Each of the pump's two piston drives needs a link between barrel and stepper motor. Distances run from the barrel's rear face toward the motor.

- Barrel: four M4 threads, 9 mm deep, on a 48 mm circle at 20, 110, 200 and 290° (90° is up, seen from the barrel).
- Bearing: its outer ring, 22 mm with a 17 mm bore, stands out 2 mm. Centre on it and hold it against thrust: 1,062 N in work, an estimated 2.69 kN in a stall (motor 1.9 N m, screw lead 4 mm, 90% efficient).
- Lock nut: 15.0 mm over corners, turning at 2 to 6 mm.
- Coupling: 19 mm round, at 9 to 34 mm. Its M4 set screws, at 13 and 30 mm, go in from above, after the motor.
- Motor: face at 42 mm, 56.4 mm square; pilot 38.1 × 1.6 mm; four M5 screws on a 47.14 mm square.
- Second drive: 59 mm aside.
- 4,000 a year.

The bearing's thrust lands on this part, so the seat comes first. A 22 mm recess, 2 mm deep, takes the protruding ring and centres the block. Behind it stands a 3 mm web with an 18 mm hole, which backs the ring yet lets the lock nut turn. In a stall the web's shear is 2,690 / (π × 22 × 3) = 13 MPa, so aluminium is enough. Four M4 screws carry the thrust into the barrel, 673 N each. Their heads are sunk 10 mm, out of the motor's way.

I mill it from 6061-T6, 57 mm square. That covers the motor's face and leaves 2 mm between two such blocks side by side.

A 24 mm bore gives the coupling 2.5 mm all round. Two 7 mm holes in the top admit the set screws and their key. The motor centres in a 38.2 mm recess, 2 mm deep, and bolts into M5 threads.

CAD program (OpenSCAD, mm):

```openscad
// Motor block. z runs from the motor toward the barrel, whose rear face lies at BLOCK_Z; y is up.

$fn = 96;

BEARING_Z = -59;
BEARING_W = 14;
BLOCK_Z = -71;
MOTOR_Z = -113;
BLOCK_W = 57;
BOLT_R = 24;
MOTOR_PITCH = 47.14;
PITCH = 0.8;  // M5
eps = 0.01;

COUPLING_Z = [MOTOR_Z + 8, MOTOR_Z + 33];
COUPLING_SCREWS = [COUPLING_Z[1] - 4, COUPLING_Z[0] + 4];  // z
BEARING_END = BEARING_Z - BEARING_W;  // the outer rings stand out of the barrel and centre the motor block
BLOCK_L = BLOCK_Z - MOTOR_Z;

// A bore up from its mouth at the origin.
module drill(d, depth) {
    translate([0, 0, -eps])
        cylinder(d = d, h = depth + eps);
}

module tapped(d, depth) {
    drill(d - PITCH, depth + 3 * PITCH);
    drill(d, depth);
}

module motor_block() {
    difference() {
        translate([-BLOCK_W / 2, -BLOCK_W / 2, MOTOR_Z])
            cube([BLOCK_W, BLOCK_W, BLOCK_L]);

        translate([0, 0, MOTOR_Z]) {
            drill(18, BLOCK_L + eps);
            drill(24, BEARING_END - MOTOR_Z - 3);
            drill(38.2, 2);

            for (a = [20:90:290])
                rotate([0, 0, a])
                    translate([BOLT_R, 0, 0]) {
                        drill(4.5, BLOCK_L + eps);
                        drill(7.5, 10);
                    }

            for (x = [-1, 1], y = [-1, 1])
                translate([x * MOTOR_PITCH / 2, y * MOTOR_PITCH / 2, 0])
                    tapped(5, 9);
        }

        translate([0, 0, BEARING_END])
            cylinder(d = 22, h = BLOCK_Z - BEARING_END + eps);

        // for the key of the coupling
        for (z = COUPLING_SCREWS)
            translate([0, BLOCK_W / 2, z])
                rotate([90, 0, 0])
                    drill(7, BLOCK_W / 2 - 9);
    }
}

motor_block();
```
